Design the fixed case that holds motor and gears in line in a small two-spool winch, 1,500 a year. Positions are from its middle, plus to the right; angles run from the wearer's side over the top. End shields with 59.96 mm pilots seat 121 mm apart. A 60 mm stator lies from -12 to +4 between bearing shields whose outer faces are at -26 and +18; three M3 screws, 120° apart, hold each, at -22.5 from 0° and +14.5 from 90°, and 2.5 mm pins at 180° clock them at -24.5 and +5.5. A 59.4 mm plate turns at +40.5. At ±56.5, M4 screws at 0° hang the winch through 7 mm sleeves, and M3 screws sit at 120° and 240°. On top, a hot resistor, 20.7 x 15.7 mm, shares the screw at +14.5, and leads leave near -40. The housing cradles 64.1 mm. Each spool pulls 98 N at ±84.

Bearings, stator and gears all need one axis, so the barrel is turned from aluminium tube. The bore for motor and gears is cut to 60 H7 in one chucking. Aluminium also carries heat away from the stator and the resistor.

The outside is 64 mm, to suit the cradle, and leaves a 2 mm wall. Strength does not decide it: 98 N acting 27.5 mm beyond each M4 screw gives under 1 MPa, even at the lead window.

A rib of 58 mm bore, 1.5 mm wide, has its face at -26. The left bearing shield stands on it and sets the place of the whole motor.

The resistor's flat is 1 mm deep, since that makes it 15.9 mm wide, just enough for the 15.7 mm body. The mounting sleeves need only 7 mm, so their flats are 0.5 mm deep and 11.3 mm wide. The leads leave by a window of 22 x 20 mm with rounded corners.

The model, in build123d:

```python
"""Barrel."""

import math
from build123d import *

M3_CLEAR, M4_CLEAR = 3.4, 4.5
LIMITER = (7, 4.2)
BARREL_D, BARREL_BORE, BARREL_HALF = 64, 60, 60.5
BARREL_WINDOW = (-40, 22, 20)                # middle, length, width: for the leads
BARREL_RIB = (58, 1.5)                       # bore, width: the motor's stack stands on it
SADDLE_FLAT, BRAKE_FLAT = 0.5, 1             # depths of the seats of the two sleeves, and of the brake resistor
BRAKE, BRAKE_HOLE, BRAKE_ANGLE = (20.7, 15.7, 5), 5.3, 90       # TO-247; its hole from its end
KEY_ANGLE = 180
KEY_NOTCH = 3
CHAMFER = 0.5
PRESS = 0.02
RADIAL_ANGLES = (0, 120, 240)
SHIELD_SCREW_X = 56.5
STATOR_X = -4
STATOR_STACK = 16
MOTOR_SHIELD_T = 7
SKIRT_L = 7
MOTOR_FACE = STATOR_STACK / 2 + SKIRT_L      # from the stator's middle to a shield
MOTOR_SCREW = MOTOR_FACE + MOTOR_SHIELD_T / 2
PIN_D = 2.5


def sind(a):
    return math.sin(math.radians(a))


def cosd(a):
    return math.cos(math.radians(a))


def polar(r, a):
    return (r * cosd(a), r * sind(a))


LOW = (Align.CENTER, Align.CENTER, Align.MIN)
HIGH = (Align.CENTER, Align.CENTER, Align.MAX)


def section(profile):
    """A turned piece's half section (radius, z), to be revolved about Z."""
    with BuildSketch(Plane.XZ) as half:
        Polygon(*profile, align=None)
    return half.sketch


def radial_holes(d, depth, radius, z, angles):
    for a in angles:
        with Locations(Plane((*polar(radius, a), z), z_dir=(*polar(1, a), 0))):
            Cylinder(d / 2, depth, align=HIGH, mode=Mode.SUBTRACT)


BRAKE_X = STATOR_X + MOTOR_SCREW             # one screw holds the resistor and the gear shield
KEY_PINS = (STATOR_X - MOTOR_FACE - MOTOR_SHIELD_T + KEY_NOTCH / 2, STATOR_X + STATOR_STACK / 2 + KEY_NOTCH / 2)


def barrel_holes():
    """Place along the axis, angle, diameter."""
    motor = [(STATOR_X + s * MOTOR_SCREW, a + turn, M3_CLEAR) for s, turn in ((-1, 0), (1, BRAKE_ANGLE)) for a in RADIAL_ANGLES]
    return motor + [(s * SHIELD_SCREW_X, a, M3_CLEAR if a else M4_CLEAR) for s in (-1, 1) for a in RADIAL_ANGLES]


def barrel_flats():
    """Angle, depth, and the middle and length along the axis."""
    return [(BRAKE_ANGLE, BRAKE_FLAT, BRAKE_X + BRAKE_HOLE - BRAKE[0] / 2, BRAKE[0] + 1.3), *[(0, SADDLE_FLAT, s * (SHIELD_SCREW_X + 2), LIMITER[0] + 5) for s in (-1, 1)]]


def barrel_bore():
    """From the right end to the left."""
    bore, rib, shoulder, c = BARREL_BORE / 2, BARREL_RIB[0] / 2, STATOR_X - MOTOR_FACE - MOTOR_SHIELD_T, CHAMFER
    return [(bore + c, BARREL_HALF), (bore, BARREL_HALF - c), (bore, shoulder), (rib, shoulder), (rib, shoulder - BARREL_RIB[1]), (bore, shoulder - BARREL_RIB[1]), (bore, c - BARREL_HALF), (bore + c, -BARREL_HALF)]


r = BARREL_D / 2
with BuildPart() as barrel:
    revolve(section([*barrel_bore(), (r, -BARREL_HALF), (r, BARREL_HALF)]), Axis.Z)
    for angle, depth, middle, length in barrel_flats():
        with Locations(Plane((*polar(r - depth, angle), middle), x_dir=(0, 0, 1), z_dir=(*polar(1, angle), 0))):
            Box(length, r, 2 * depth, align=LOW, mode=Mode.SUBTRACT)
    for z, a, d in barrel_holes() + [(z, KEY_ANGLE, PIN_D - PRESS) for z in KEY_PINS]:
        radial_holes(d, 4, r + 1, z, [a])
    with BuildSketch(Plane((0, BARREL_BORE / 2 - 5, BARREL_WINDOW[0]), x_dir=(0, 0, 1), z_dir=(0, 1, 0))):
        RectangleRounded(*BARREL_WINDOW[1:], 5)
    extrude(amount=10, mode=Mode.SUBTRACT)

result = barrel.part
```
